- The carrier inside a humanoid's head on which crown, lidar and visor meet.
- Datum: underside, z = 0. x is from the middle plane and the face looks toward -y.
- Carried from below at the back only, by three M3 screws that come up at (±34, 64) and (0, 78).
- Crown on top: posts for 2.9 mm tapping screws from below, at (±48, -48) and (±46, 30).
- Lidar below: 265 g, M3 threads at (±24, -46) and (±24, -10).
- Visor below: M3 screws come up at (±52, -8).
- Crown and camera together weigh about 0.4 kg, centred near y = -30.
- The crown's inside leaves about 148 mm of width, and y = -100 to 90.
- The head nods and turns at up to 180°/s.
- 200 a year.

All the faces that meet here are level, so a flat plate will do. It is cut by laser from 2.5 mm 6061, then drilled and tapped.

The screws come from two directions. Those for the lidar and crown pass through eight 3.4 mm holes. Those from the back support and the visor end in the plate, so five holes are tapped M3. At 0.5 mm pitch, 2.5 mm of plate gives five turns, enough for these small loads.

The plate is 120 mm wide at most and narrows toward the three rear screws, as the crown does. A window of 52 × 40 mm lies between the lidar and those screws.

The weakest section is near the window's rear corners, where two strips total about 47 mm. The 0.67 kg in front bends them with about 0.5 N m. That gives roughly 10 MPa, which leaves ample room for jolts.

CAD program (build123d, mm):

```python
"""Sensor plate."""

import math
from build123d import *

LIDAR_Y = -28
SENSOR_PLATE_T = 2.5
METRIC = {2: (0.4, 2.4, 3.8, 4.4), 2.5: (0.45, 2.9, 4.5, 5.2), 3: (0.5, 3.4, 5.5, 6.2), 4: (0.7, 4.5, 7, 7.8), 5: (0.8, 5.5, 8.5, 9.5), 6: (1, 6.6, 10, 11),
          8: (1.25, 9, 13, 14.5), 10: (1.5, 11, 16, 17.5), 16: (2, 17.5, 24, 26)}
Z = Vector(0, 0, 1)
SIDES = (1, -1)


def facing(way, *points):
    """Places whose z points along way: mouths of holes, and seats of screw heads."""
    return [Plane(p, z_dir=way).location for p in points]


def half_section(*points):
    """The outline (r, z) of a round piece."""
    return Face(Wire.make_polygon([(r, 0, z) for r, z in points]))


def spun(*points):
    return Solid.revolve(half_section(*points), 360, Axis.Z)


def plain_hole(d, depth, above=0):
    return Solid.make_cylinder(d / 2, depth + above, Plane.XY.offset(-depth))


def screw_hole(d, depth, sunk=0, head=0):
    """A clearance hole below a screw's head, with a counterbore of height sunk above it."""
    r, wide = METRIC[d][1] / 2, (head or METRIC[d][3]) / 2
    return spun((0, sunk), (wide, sunk), (wide, 0), (r, 0), (r, -depth), (0, -depth)) if sunk else plain_hole(2 * r, depth)


def cut(places, cutter):
    with Locations(*places):
        add(cutter, mode=Mode.SUBTRACT)


def outline(points, radius=0):
    """A polygon; a point (x, y, r) has a rounded corner of its own radius."""
    area = sum(a[0] * b[1] - a[1] * b[0] for a, b in zip(points, [*points[1:], points[0]]))
    points, corners = points if area > 0 else points[::-1], []
    for before, here, after in zip([points[-1], *points], points, [*points[1:], points[0]]):
        at, r = Vector(*here[:2]), here[2] if len(here) > 2 else radius
        a, b = ((Vector(*p[:2]) - at).normalized() for p in (before, after))
        half = math.radians(a.get_angle(b)) / 2
        corners.append([at + a * (r / math.tan(half)), at + (a + b).normalized() * (r / math.sin(half) - r), at + b * (r / math.tan(half))] if r else [at])
    edges = []
    for corner, following in zip(corners, [*corners[1:], corners[0]]):
        edges += [Edge.make_three_point_arc(*corner)] if len(corner) > 1 else []
        edges += [Edge.make_line(corner[-1], following[0])] if (corner[-1] - following[0]).length > 1e-6 else []
    return Face(Wire(edges))


def oblong(x, y, radius=0):
    """A rectangle between limits."""
    return outline([(x[0], y[0]), (x[1], y[0]), (x[1], y[1]), (x[0], y[1])], radius)


def both_sides(points):
    """The whole of an outline that is symmetric about x = 0, from its right half."""
    return [*points, *[(-p[0], *p[1:]) for p in points[::-1] if p[0]]]


def prism(sketch, plane, start, end):
    """A sketch drawn out between two heights above a plane."""
    return Solid.extrude(plane.offset(start) * sketch.faces()[0], plane.z_dir * (end - start))


def lying(points, z, way=1):
    return facing(Z * way, *[(x, y, z) for x, y in points])


ROOF_SCREWS = [(-34, 64), (0, 78), (34, 64)]
CROWN_SCREWS = [(-48, -48), (48, -48), (-46, 30), (46, 30)]
VISOR_SCREWS = [(-52, -8), (52, -8)]
LIDAR_SCREWS = [(x * 24, LIDAR_Y + y * 18) for x in SIDES for y in SIDES]

with BuildPart() as plate:
    extrude(outline(both_sides([(56, -60, 8), (60, 20, 20), (40, 72, 12), (12, 84, 10)])), SENSOR_PLATE_T)
    add(prism(oblong((-26, 26), (14, 54), 8), Plane.XY, 0, SENSOR_PLATE_T), mode=Mode.SUBTRACT)
    cut(lying([*CROWN_SCREWS, *LIDAR_SCREWS], SENSOR_PLATE_T), screw_hole(3, SENSOR_PLATE_T))
    cut(lying([*ROOF_SCREWS, *VISOR_SCREWS], SENSOR_PLATE_T), plain_hole(3, SENSOR_PLATE_T))

result = plate.part
```
